- One-way valve under the nose of a pool robot. Pump suction holds it shut; when the robot is carried nose down, the water inside must push it open.
- Datum: the line through two round bosses, 8 mm across and 184 mm apart, on a clamping plate that is screwed against the hull's flat underside. Sizes ahead of that line, in mm.
- Drain slots in the hull: twelve, each 3 wide, from 22 to 36 ahead, spread over a width of 179.
- The clamping plate covers everything behind 12 ahead. From 10 to 12 it leaves a gap of 0.8 to the hull over a width of 209; behind that it leaves 2.3.
- The flat underside ends 44 ahead. The pool floor is 14 below.
- Chlorinated water, grit, sun.
- 20,000 a year.

A flat sheet can be valve and hinge in one. Silicone stays soft in pool water and sun, and 1 mm suits the clamp: the 0.8 mm gap squeezes it by a fifth.

The sheet is 49 x 208 mm. It reaches 41 mm ahead of the bosses, so it laps the slots by 5 mm in front, and by about 14 mm at each end. Some 29 mm hang free ahead of the clamp and bend down under the water's weight.

Two 9 mm holes drop over the 8 mm bosses and hold the sheet in place while the plate goes on; after that the pinch does the work. The corners are rounded to 4 mm so that they don't start a tear. An outline with two holes is a job for die cutting, with no mould to pay for.

CAD program (build123d, mm):

```python
"""Nose flap. The origin is the middle of the sheet's lower face, with x forward; the line through the bosses lies at x = -16.6."""

import math
from build123d import *

SIDES = (1, -1)  # left, right
TILT, RIM_Z = 6.3, 153.5
RIM = Location((0, 0, RIM_Z), (0, TILT, 0))


def on_floor(u, h):
    """A point of the body as (x, z)."""
    p = (RIM * Pos(u, 0, h)).position
    return p.X, p.Z


FLOOR_Z = 14
PLATE_U = (6, 90)
INLET_SCREWS = [(30, 92), (78, 92)]
NOSE_U, NOSE_HALF, NOSE_T, NOSE_HOLE = (70, 119), 104, 1, 9


def paired(points):
    return [(u, side * y) for u, y in points for side in SIDES]


def floor_h(u, up=0):
    """The level part of the hull's underside at u."""
    return (FLOOR_Z + up - RIM_Z + u * math.sin(math.radians(TILT))) / math.cos(math.radians(TILT))


NOSE_X = [on_floor(u, floor_h(u))[0] for u in (*NOSE_U, INLET_SCREWS[1][0], PLATE_U[1])]  # its two edges, its holes and its root
NOSE_MIDDLE = sum(NOSE_X[:2]) / 2
NOSE_FLAP = (round(NOSE_X[1] - NOSE_X[0]), 2 * NOSE_HALF, paired([(round(NOSE_X[2] - NOSE_MIDDLE, 1), INLET_SCREWS[1][1])]), NOSE_T)
FLAP_R = 4
FLAP_HOLE = 5.8


def flap(length, width, holes, thickness, hole=FLAP_HOLE):
    with BuildPart() as sheet:
        with BuildSketch():
            RectangleRounded(length, width, FLAP_R)
            with Locations(*holes):
                Circle(hole / 2, mode=Mode.SUBTRACT)
        extrude(amount=thickness)
    return sheet.part


result = flap(*NOSE_FLAP, NOSE_HOLE)
```
